The rear axle body of a 1/10 crawler.

Datum: axle centre; (forward, sideways, up), mm. Balls are 7 wide with 3 mm bores.

- Pinion: 5 × 16 × 5 bearings, 13–18 and 21–26 forward.
- Ring gear: radius 12.2; 10 × 15 × 4 bearings 9–13 each side. A rear cover holds it, with M2 screws at (±13.4 sideways, ±12.2 up).
- 5 mm axle shafts run out both sides.
- Wheel-end cases: pockets 12.1 × 19.1 high, from 68 to 75.8 sideways; M3 screws above and below at 71.7.
- Lower link balls (11.5, ±35, −7.4); shock balls (12.5, ±54.5, 2.6); upper link balls (3.5, ±6, 21.4). All bolts run sideways.
- Nothing more than 20 below centre.
- Loads: 35 N on one wheel, 103 out, with landings well above that; 580 N between the bevel teeth at stall.
- Rocks, grit, wet. 5,000 a year.

With this many mountings, one moulding in glass-filled nylon replaces a tube and a dozen brackets. It opens toward the rear, where the cover goes; side cores form the shaft bores.

The worst bending is at the shock: 35 N × 48.5 mm = 1,700 N mm. A 13 mm tube with a bore of about 6.5 there sees 8 MPa, which leaves roughly tenfold for landings. A ribbed web above each tube stiffens it further. The bores taper from 6.8 mm outside to 5.8 inside and clear the shafts.

The bevel teeth try to push the pinion aside, so gussets tie its 20.6 mm nose to the tubes. The housing's flange runs on into the web and reaches only 16.4 mm below centre.

Each lower link ball sits between two lugs, so its screw is held at both ends. One 5 mm bridge carries both upper balls on a single through bolt. The ends are blocks, 12 by 19 mm with cut corners, that fill the wheel-end pockets and stop them turning.

The model, in build123d:

```python
"""Rear housing. The origin is the axle's centre; X points rearward, so what lies forward has a negative x, and Z points up."""

from functools import cache
from math import acos, atan2, cos, degrees, hypot, radians, sin, tan
from build123d import *

DRAFT = 0.6
M2, M3 = 2, 3
PILOT = {M2: 1.6, M3: 2.5}  # cored for thread-forming screws
CLEAR = {M2: 2.3, M3: 3.2}
BEARING_D = 10
BEARING_W = 4
SEAT_D = BEARING_D - 0.03
LEAD_IN = 0.3
SPOOL_BEARING_D = 15
NOSE_BEARING_D, NOSE_BEARING_W, NOSE_LIP = 16, 5, 13  # 625 ball bearing, and the shoulder for its outer ring
REAR_PINS = 188
CASE_BACK = 5.3
PIN_AT = 23.5
REAR_PORTAL_Y = REAR_PINS / 2 - PIN_AT
TUBE_R, BOWL_R, BOWL_W, SPOOL_SEAT, COVER_W = 6.5, 15.2, 10.6, 9, 17
SPOOL_END = SPOOL_SEAT + BEARING_W
PINION_BEARINGS, NOSE_D, GUSSET_Y = (13, 21), 20.6, 30
NOSE_END = PINION_BEARINGS[1] + NOSE_BEARING_W
COVER_SCREWS = [(s * 13.4, t * 12.2) for s in (1, -1) for t in (1, -1)]
BALL_W = 7
LUG_T = 5.8  # a pivot screw's grip in nylon
LOWER_EYE = (-11.5, 35, -7.4)
BRIDGE_EYE = (-3.5, 6, 21.4)
SHOCK_EYE = (-12.5, 54.5, 2.6)
X, Y, Z = Vector(1, 0, 0), Vector(0, 1, 0), Vector(0, 0, 1)
AXES = {"x": (Plane.YZ, X), "y": (Plane.XZ, Y), "z": (Plane.XY, Z)}
CUT, KEEP = Mode.SUBTRACT, Mode.INTERSECT


def polar(r, angle, at=(0, 0)):
    return at[0] + r * cos(radians(angle)), at[1] + r * sin(radians(angle))


def rounded(corners, closed=True):
    """Lines through corners (u, v) or (u, v, radius), and the arcs that round them."""
    points, stops, edges = [Vector(c[0], c[1]) for c in corners], [], []
    for i, corner in enumerate(corners):
        p = points[i]
        if len(corner) < 3 or not corner[2]:
            stops.append((p, None, p))
            continue
        a, b = (points[i - 1] - p).normalized(), (points[(i + 1) % len(points)] - p).normalized()
        half = acos(a.dot(b)) / 2
        run = corner[2] / tan(half)
        stops.append((p + a * run, p + (a + b).normalized() * (corner[2] / sin(half) - corner[2]), p + b * run))
    for i, (start, middle, end) in enumerate(stops):
        if middle is not None:
            edges.append(Edge.make_three_point_arc(start, middle, end))
        following = stops[(i + 1) % len(stops)][0]
        if (closed or i + 1 < len(stops)) and (following - end).length > 1e-6:
            edges.append(Edge.make_line(end, following))
    return Wire(edges)


def outline(*corners):
    return Face(rounded(corners))


def symmetric(*corners):
    """An outline from its half at positive u."""
    return outline(*corners, *[(-c[0], *c[1:]) for c in corners[::-1] if c[0]])


def plate(u0, u1, v0, v1, r=0):
    return outline((u0, v0, r), (u1, v0, r), (u1, v1, r), (u0, v1, r))


def band(*circles):
    """What a band encloses that runs anticlockwise round circles (u, v, radius)."""
    ways = [degrees(atan2(b[1] - a[1], b[0] - a[0]) - acos((a[2] - b[2]) / hypot(b[0] - a[0], b[1] - a[1]))) for a, b in zip(circles, circles[1:] + circles[:1])]
    edges = []
    for i, c in enumerate(circles):
        following, sweep = circles[(i + 1) % len(circles)], (ways[i] - ways[i - 1]) % 360
        if c[2]:
            edges.append(Edge.make_three_point_arc(*(polar(c[2], ways[i - 1] + sweep * k / 2, c) for k in range(3))))
        edges.append(Edge.make_line(polar(c[2], ways[i], c), polar(following[2], ways[i], following)))
    return Face(Wire(edges))


def prism(axis, start, end, face, draft=0):
    """A sketch in (y, z), (x, z) or (x, y), drawn along the third axis; draft narrows it toward the end."""
    plane, way = AXES[axis]
    solid = Solid.extrude((plane * face).moved(Location(way * start)), way * (end - start))
    if draft:
        walls = [f for f in solid.faces() if abs(f.normal_at().dot(way)) < 0.5]
        solid = solid.draft(walls, Plane(way * start, z_dir=way * (end - start)), draft)
    return solid


def pad(axis, start, end, face, draft=0, mode=Mode.ADD):
    add(prism(axis, start, end, face, draft), mode=mode)


def pocket(axis, start, end, face, draft=0):
    pad(axis, start, end, face, draft, CUT)


def blade(axis, start, end, face, true_at, pull, mode=Mode.ADD):
    """A lug that stands across the mould's pull: its cheeks close in along the pull and have their size at true_at."""
    solid = prism(axis, start, end, face)
    cheeks = [f for f in solid.faces() if abs(f.normal_at().dot(AXES[axis][1])) > 0.999]
    add(solid.draft(cheeks, Plane(true_at, z_dir=pull), DRAFT), mode=mode)


def pin(at, way, d, length, draft=0):
    plane = Plane(at, z_dir=way)
    return Solid.make_cone(d / 2, d / 2 - length * tan(radians(draft)), length, plane) if draft else Solid.make_cylinder(d / 2, length, plane)


def boss(at, way, d, length, draft=0):
    add(pin(at, way, d, length, draft))


def hole(at, way, d, depth, draft=0):
    add(pin(at, way, d, depth, draft), mode=CUT)


def turned(*profile, at=Plane.XY, mode=Mode.ADD):
    """Revolves corners (radius, height) about the plane's normal."""
    add(at * Solid.revolve(Plane.XZ * outline(*profile), 360, Axis.Z), mode=mode)


def bearing_bore(at, way, d=SEAT_D, depth=BEARING_W):
    """A seat with its lead-in; for an MR105, unless other sizes are given."""
    r = d / 2
    turned((0, 0), (r + LEAD_IN, 0), (r, LEAD_IN), (r, depth), (0, depth), at=Plane(at, z_dir=way), mode=CUT)


SOCKET_AT = CASE_BACK - 7.8
SOCKET_SCREW = 1.2
SOCKET_H = 9.5


def bowl(y, side):
    """Half of the axle's centre and its flange: side -1 is the housing's, 1 the cover's."""
    with BuildPart() as part:
        half = [(BOWL_R - 0.3, BOWL_W, 1.5), (10, BOWL_W + 1), (9.6, SPOOL_END + 2, 1), (TUBE_R, SPOOL_END + 2.4), (TUBE_R, COVER_W), (0, COVER_W)]
        turned(*[(c[0], -c[1], *c[2:]) for c in half[::-1]], (BOWL_R, 0), *half, at=Plane((0, y, 0), x_dir=Z, z_dir=Y))
        pad("x", 0, side * 20, plate(y - 20, y + 20, -20, 20), mode=KEEP)
        pad("x", 0, side * 2.5, plate(y - COVER_W, y + COVER_W, -16.4, 16.4, 4.5))
    return part.part


def bowl_room(y):
    half = [(13, SPOOL_SEAT - 0.6, 1), (SPOOL_BEARING_D / 2, SPOOL_SEAT), (SPOOL_BEARING_D / 2, SPOOL_END), (6.6, SPOOL_END), (6.6, SPOOL_END + 0.3), (2.9, SPOOL_END + 0.4), (2.9, COVER_W + 0.1), (0, COVER_W + 0.1)]
    turned(*[(c[0], -c[1], *c[2:]) for c in half[::-1]], *half, at=Plane((0, y, 0), x_dir=Z, z_dir=Y), mode=CUT)


def housing(y, tube_end):
    """Tubes, truss, centre, pinion nose and the lugs for lower links and shocks."""
    add(Solid.make_cylinder(TUBE_R, 2 * tube_end, Plane((0, -tube_end, 0), x_dir=Z, z_dir=Y)))
    pocket("x", 0, 8, plate(y - COVER_W - 0.1, y + COVER_W + 0.1, -8, 8))
    add(bowl(y, -1))
    pad("x", 0, -2.5, plate(y - COVER_W - 2, y + COVER_W + 2, -16.4, 16.4, 4.5))  # the flange runs on into the truss
    boss((-6, y, 0), -X, NOSE_D, NOSE_END - 6, 1)
    for u, v in COVER_SCREWS:
        pad("x", 0, -7.5, band((y + u, v, 2.4), (y + 0.6 * u, 0.75 * v, 2.4)))
    for s in (1, -1):
        root = y + s * (COVER_W + 0.1)
        gusset = outline((-4, y), (-4, y + s * GUSSET_Y), (0.5 - TUBE_R, y + s * GUSSET_Y), (1 - NOSE_END, y + s * (NOSE_D / 2 - 1)))  # from the nose to the tube
        blade("z", -1.5, 1.5, gusset, (0, 0, 0), -X)
        pad("x", -1.2, 1.2, outline((root, 4), (s * 58, 4), (s * 58, 7.4), (root, 14.5)))
        for k in range(1, 5):
            at = root + (s * 58 - root) * k / 5.5
            pad("x", -3.2, 3.2, plate(at - 0.8, at + 0.8, 4, 14.3 - 7.1 * k / 5.5))
        x, at, z = LOWER_EYE
        for a, b in ((at - BALL_W / 2 - LUG_T, at - BALL_W / 2), (at + BALL_W / 2, at + BALL_W / 2 + 3)):
            blade("y", s * a, s * b, band((0, z - 4.2, 0), (0, 2, 0), (x, z, 4)), (x, 0, 0), -X)
        x, at, z = SHOCK_EYE
        blade("y", s * (at - BALL_W / 2 - LUG_T), s * (at - BALL_W / 2), band((0, -3, 0), (0, z + 4.2, 0), (x, z, 4)), (x, 0, 0), -X)


def housing_holes(y, bore_from):
    bowl_room(y)
    hole((-6, y, 0), -X, NOSE_BEARING_D - 0.03, PINION_BEARINGS[0] + NOSE_BEARING_W - 6)
    hole((-6, y, 0), -X, NOSE_LIP, NOSE_END)
    bearing_bore((-NOSE_END, y, 0), X, NOSE_BEARING_D - 0.03, NOSE_BEARING_W)
    for u, v in COVER_SCREWS:
        hole((0, y + u, v), -X, PILOT[M2], 6.6)
    for s in (1, -1):
        length = bore_from - s * y - COVER_W
        hole((0, s * bore_from, 0), -Y * s, 5.8 + length * 2 * tan(radians(0.5)), length, 0.5)
        x, at, z = LOWER_EYE
        hole((x, s * at, z), Y * s, CLEAR[M3], 8)
        hole((x, s * at, z), -Y * s, PILOT[M3], 10.4)
        hole((x + 4.2, s * (at + 8), z + 0.5), -Y * s, 2.2, 17.6)  # cores out the lug
        x, at, z = SHOCK_EYE
        hole((x, s * at, z), -Y * s, PILOT[M3], 11)


@cache
def make_rear_housing():
    end = REAR_PORTAL_Y + CASE_BACK
    with BuildPart() as part:
        housing(0, REAR_PORTAL_Y + SOCKET_AT)
        for s in (1, -1):
            pad("y", s * (REAR_PORTAL_Y + SOCKET_AT), s * end, symmetric((4.6, -SOCKET_H), (6, 1.4 - SOCKET_H), (6, SOCKET_H - 1.4), (4.6, SOCKET_H)))
            for t in (1, -1):
                hole((0, s * (REAR_PORTAL_Y + SOCKET_SCREW), t * SOCKET_H), -Z * t, PILOT[M3], 7.2)
        x, y, z = BRIDGE_EYE
        pad("y", BALL_W / 2 - y, y - BALL_W / 2, outline((0, 12), (0, z + 3.6, 2), (x - 3.8, z + 3.6, 3), (x - 3.8, 10)))
        hole((x, -y, z), Y, CLEAR[M3], 2 * y)
        housing_holes(0, end)
    return part.part


result = make_rear_housing()
```
